- Chassis of a prosthetic forearm, from wrist to socket.
- Datum: front end, on the wrist's axis; x to the elbow, y to the thumb, z up; mm.
- Wrist unit: 36 diameter, x 0 to 18. Outside, a collar of 41.6 bore, 25 long. Five radial M3 screws at x 5.5.
- Motor: 14 diameter, axis at z −13.5, x 23 to 91.
- Battery in foam: 52 × 32 × 17, centre 96, −2, 4; loaded from behind.
- Power board: 32 × 18, upright, centre 117, −2, −17.5.
- Switch: cut-out 19.2 × 12.9 underneath, near x 99.
- Light pipe: 3 diameter, upright in the socket. It ends at the inner face of the underside, at x 121, y −2, and shines out through a hole there.
- Socket: meets the core at x 126; four M3 screws seat at x 114, at y, z −23, −19; 19, −19; −13, 17.5; 9, 17.5.
- Bonded covers, 1.2 thick, form the skin: 41 × 40 at x 25, 73 × 70 at x 126. They leave a strip 18 wide bare along the underside.
- Load: 200 N across, 103 ahead of the datum.
- 240 a year.

Every neighbour sits at its own height and angle inside a tapering shell, so this is one printed piece of PA12, built upright from powder. A moulded version would need a costly tool for 240 a year.

The shell is 1.5 mm thick and lies 1.4 mm under the skin, which leaves room for cover and glue. At the socket the moment is 200 N × 229 mm = 46 N m. A tube of about 34 mm radius sees 46,000 / (π × 34² × 1.5) = 8 MPa there. The front nose, 41.4 / 36.2 mm, sees about the same, though a slot for the motor weakens its underside. The shell is worst off just behind the nose, at x 25, where its radius is only 18 mm: 200 N × 128 mm = 26 N m, and 26,000 / (π × 18² × 1.5) = 17 MPa. The slot ends there and lifts this by about a third, to 23 MPa, which is half of what breaks printed PA12.

Just behind the nose, a short channel in the shell's floor clears the motor, which the wrist unit alone holds. A 6 mm wall, from x 108 to 114, carries the power board and four threaded inserts for the socket. The battery slides in through a window in that wall, and a frame at its front end stops it. Two 10 mm holes beside it pass the plugs, and one of them opens aslant to the front, where the switch's lead turns down. A flat on the underside takes the switch.

The socket's screws set the wall's thickness. Under the load the socket tilts on the core's upper rim, 47 mm above the lower two screws, and pulls each with 46,000 / 47 / 2 = 490 N, 6 mm from the shell. On a strip some 20 mm wide, a 2 mm wall would see 490 × 6 / (20 × 2² / 6) = 220 MPa, and PA12 breaks at about 48. At 6 mm it is 490 × 6 / (20 × 6² / 6) = 25 MPa. Only behind the switch, which reaches x 110, is the wall hollowed to 2 mm, and the hollow lies clear of both screws' strips.

The model, in CadQuery:

```python
"""Forearm core. The nose that enters the collar, a channel for the wrist motor, the battery's seats, and the wall that carries power board and socket.
Here x = 0 lies 12 mm behind the brief's datum, so the front end is at x = -12."""

import math
import cadquery as cq

PLAY = 0.25  # between printed faces that move
SEAT = 0.1  # round a bought part in a printed pocket, and for a bond line
LEAD_IN = 0.3  # the chamfer where a piece enters
TAPPER_PILOT = 1.7
MODULE = 0.5
WRIST_D = 45
WRIST_BORE = 10
COLLAR_X = (-12, 13)
HOUSING_D = 36
COLLAR_BORE = 41.6
COLLAR_SCREW_X = -6.5
COLLAR_SCREW_ANGLES = (90, 180, 270, 30, 330)  # the collar's screws, counted from the underside; the last two straddle the pinion
GEAR_TEETH = 42
PINION_TEETH = 12
PLANET_D = 14
PLANET_L = 57
MOUNT_X = (3.5, 6)
MOTOR_X = 11
FOREARM_ROWS = [(13, -20.5, 20.5, -21.7, 18.5, 2.2, 0), (40, -26.5, 24, -26.5, 19.5, 2.2, -2), (66, -30.5, 27, -30.5, 22, 2.2, -3), (92, -35, 31, -35.5, 26, 2.2, -4), (124, -40, 36, -42, 31.5, 2.2, -4),
                (150, -42, 40.5, -46, 35.5, 2.2, -4), (180, -41, 43, -47, 39, 2.2, -2), (206, -39, 41.5, -47, 40, 2.2, -1), (230, -36.5, 38.5, -45.5, 37.5, 2.2, 0), (252, -28.5, 32, -40, 28, 2.3, 1)]
COVER_T, BOND, CORE_T, SEAM_X = 1.2, 0.2, 1.5, 114
KEEL_W = 18
WALL_X = (96, 102)  # its thickness bears the pull of the socket's screws
FLOOR_SCREWS = ((-23, -19), (19, -19), (-13, 17.5), (9, 17.5))
WALL_WAYS = (-25, -5), (21, -5)  # holes for the leads' plugs
SWITCH_WAY = (101, -24, -7), (93, -18.5, -13)  # from the first of them the switch's lead turns down
PIPE_D = 3
PIPE_AT = (109, -2, -36)
BATTERY, BATTERY_AT, WRAP_T = (50, 30, 15), (84, -2, 4), 1  # in 1.5 mm foam, squeezed by a third
KEEL_AT, KEEL_TILT, SWITCH_X = (78, -1, -32.3), 11, 9  # the flat for the switch
POWER_HOLES = ((-12.8, 5.8), (12.8, 5.8))
POWER_AT = (WALL_X[1] + 3, -2, -17.5)


def both(half, about=0):
    return about - half, about + half


def block(xs, ys, zs):
    return cq.Workplane().box(xs[1] - xs[0], ys[1] - ys[0], zs[1] - zs[0], centered=False).translate((xs[0], ys[0], zs[0]))


def rod(d, start, end):
    way = cq.Vector(*end) - cq.Vector(*start)
    return cq.Workplane(cq.Plane(start, normal=way)).circle(d / 2).extrude(way.Length)


def on_keel(shape):
    return shape.rotate((0, 0, 0), (0, 1, 0), KEEL_TILT).translate(KEEL_AT)


def section(x, y0, y1, z0, z1, n, mid):
    """The outline across x: y0 to y1 wide at height mid, z0 to z1 high. n: 2 is an ellipse, 6 nearly square."""
    y, half, edges, spans = (y0 + y1) / 2, (y1 - y0) / 2, [], 10
    for high in (z1 - mid, z0 - mid):
        turns = [k * math.pi / 400 for k in range(401)]
        fine = [(x, y + half * math.copysign(abs(math.cos(t)) ** (2 / n), math.cos(t)), mid + high * (abs(math.sin(t)) ** (2 / n) if 0 < k < 400 else 0)) for k, t in enumerate(turns)]
        run = [0]
        for a, b in zip(fine, fine[1:]):
            run.append(run[-1] + math.dist(a, b))
        spots = [(sum(r <= s for r in run) - 1, s) for s in [run[-1] * k / spans for k in range(1, spans)]]
        points = [fine[0], *(tuple(a + (b - a) * (s - run[i]) / (run[i + 1] - run[i]) for a, b in zip(fine[i], fine[i + 1])) for i, s in spots), fine[-1]]
        ways = [(0, 0, math.copysign(run[-1] / spans, way * high)) for way in (1, -1)]
        edges.append(cq.Edge.makeSpline([cq.Vector(*p) for p in points], tangents=[cq.Vector(*w) for w in ways], parameters=list(range(spans + 1)), scale=False))
    return cq.Wire.assembleEdges(edges)


def even(rows, count):
    """Rows at even steps, on curves that pass through the given ones and never overshoot them."""
    steps = [math.hypot(b[0] - a[0], max(abs(v - u) for u, v in zip(a[1:5], b[1:5]))) for a, b in zip(rows, rows[1:])]
    rates = [[(v - u) / h for u, v in zip(a, b)] for a, b, h in zip(rows, rows[1:], steps)]
    slopes = [rates[0], *([2 * p * q / (p + q) if p * q > 0 else 0 for p, q in zip(a, b)] for a, b in zip(rates, rates[1:])), rates[-1]]
    out = []
    for i in range(count):
        s, k = i * sum(steps) / (count - 1), 0
        while k < len(steps) - 1 and s > steps[k]:
            s, k = s - steps[k], k + 1
        t, h = s / steps[k], steps[k]
        out.append([(1 + 2 * t) * (1 - t) ** 2 * a + t * (1 - t) ** 2 * h * p + t * t * (3 - 2 * t) * b + t * t * (t - 1) * h * q for a, b, p, q in zip(rows[k], rows[k + 1], slopes[k], slopes[k + 1])])
    return out


def body(rows, wall=0.0, past=0.0, count=14):
    """A smooth solid along x, or the room inside its wall. past: how far it runs beyond both ends."""
    slope = lambda k, i: (rows[min(k + 1, len(rows) - 1)][i] - rows[max(k - 1, 0)][i]) / (rows[min(k + 1, len(rows) - 1)][0] - rows[max(k - 1, 0)][0])
    laid = [[r[0], *(r[i] + wall * math.hypot(1, slope(k, i)) * (1 if i % 2 else -1) for i in range(1, 5)), r[5], r[6]] for k, r in enumerate(rows)]
    laid[0][0], laid[-1][0] = laid[0][0] - past, laid[-1][0] + past
    return cq.Workplane(obj=cq.Solid.makeLoft([section(*r) for r in even(laid, count)]))


WRIST_CENTRES = MODULE * (GEAR_TEETH + PINION_TEETH) / 2
CORE_IN = COVER_T + BOND + CORE_T


def battery_room(more):
    return [both(size / 2 + more, at) for size, at in zip(BATTERY, BATTERY_AT)]


def forearm_length(wall, xs):
    """What lies this far under the forearm's skin, between two places along it."""
    return body(FOREARM_ROWS, wall, past=1.5).intersect(block(xs, both(60), both(60)))


within = body(FOREARM_ROWS, CORE_IN - CORE_T / 2)
xs, ys, zs = battery_room(WRAP_T)

part = (
    forearm_length(COVER_T + BOND, (COLLAR_X[1] - 0.5, SEAM_X))
    .union(on_keel(block(both(12, SWITCH_X), both(KEEL_W / 2 - 1.2), (-0.6, 3)).edges("|Z").fillet(3)))
    .union(rod(PLANET_D + 3.2, (COLLAR_X[1] + PLAY, 0, -WRIST_CENTRES), (xs[0], 0, -WRIST_CENTRES)))
    .cut(body(FOREARM_ROWS, CORE_IN, past=1.5))
    .union(rod(COLLAR_BORE - 2 * SEAT, (COLLAR_X[0], 0, 0), (COLLAR_X[1], 0, 0)))
    .cut(rod(HOUSING_D + 2 * SEAT, (COLLAR_X[0], 0, 0), (MOUNT_X[1] + 2.5, 0, 0)))
)
part = part.faces("<X").edges().chamfer(2 * LEAD_IN)
part = part.cut(rod(29, (MOUNT_X[1], 0, 0), (COLLAR_X[1], 0, 0)))
for a in COLLAR_SCREW_ANGLES:
    screw = rod(3.4, (COLLAR_SCREW_X, 0, WRIST_D / 2 - 5), (COLLAR_SCREW_X, 0, WRIST_D / 2))
    part = part.cut(screw.rotate((0, 0, 0), (1, 0, 0), a + 180))

# the battery's front seat
part = part.union(block((xs[0] - 1.5, xs[0] + 3.5), both(40), (zs[0] - 1.5, zs[1] + 1.5)).intersect(within))
part = part.union(forearm_length(CORE_IN - CORE_T / 2, WALL_X))
part = part.cut(rod(PLANET_D + 0.8, (COLLAR_X[0], 0, -WRIST_CENTRES), (MOTOR_X + PLANET_L, 0, -WRIST_CENTRES)))
part = part.cut(block((COLLAR_X[0], COLLAR_X[1] + PLAY), both(4.8), (-WRIST_D, -WRIST_CENTRES)))  # under the collar the channel is a slot

# the power board's posts
board = cq.Workplane("YZ", origin=POWER_AT).pushPoints(POWER_HOLES)
part = part.union(board.circle(5 / 2).extrude(-7, combine=False))
part = part.cut(board.circle(TAPPER_PILOT / 2).extrude(-6, combine=False))

part = (
    part
    .cut(cq.Workplane("YZ", origin=(WALL_X[1], 0, 0)).pushPoints(FLOOR_SCREWS).circle(4 / 2).extrude(-5))  # heat-set inserts
    .cut(cq.Workplane("YZ", origin=(WALL_X[0], 0, 0)).pushPoints(WALL_WAYS).circle(WRIST_BORE / 2).extrude(WALL_X[1] - WALL_X[0]))
    .cut(rod(5, *SWITCH_WAY))
    .cut(block(xs, ys, zs))
    .cut(block((xs[0] - 2, xs[0]), both(13, BATTERY_AT[1]), both(5.5, BATTERY_AT[2])))
    .cut(on_keel(block(both(19.2 / 2, SWITCH_X), both(12.9 / 2), (-2, 8))))
    .cut(on_keel(block(both(11, SWITCH_X), both(4), (1.4, 8))))
    .cut(on_keel(block(both(11, SWITCH_X), both(7.5), (4, 12))))  # the switch's room in the wall, which keeps 2 mm behind it
    .cut(rod(PIPE_D + SEAT, (0, 0, -5), (0, 0, 5)).translate(PIPE_AT))
)

result = part
```
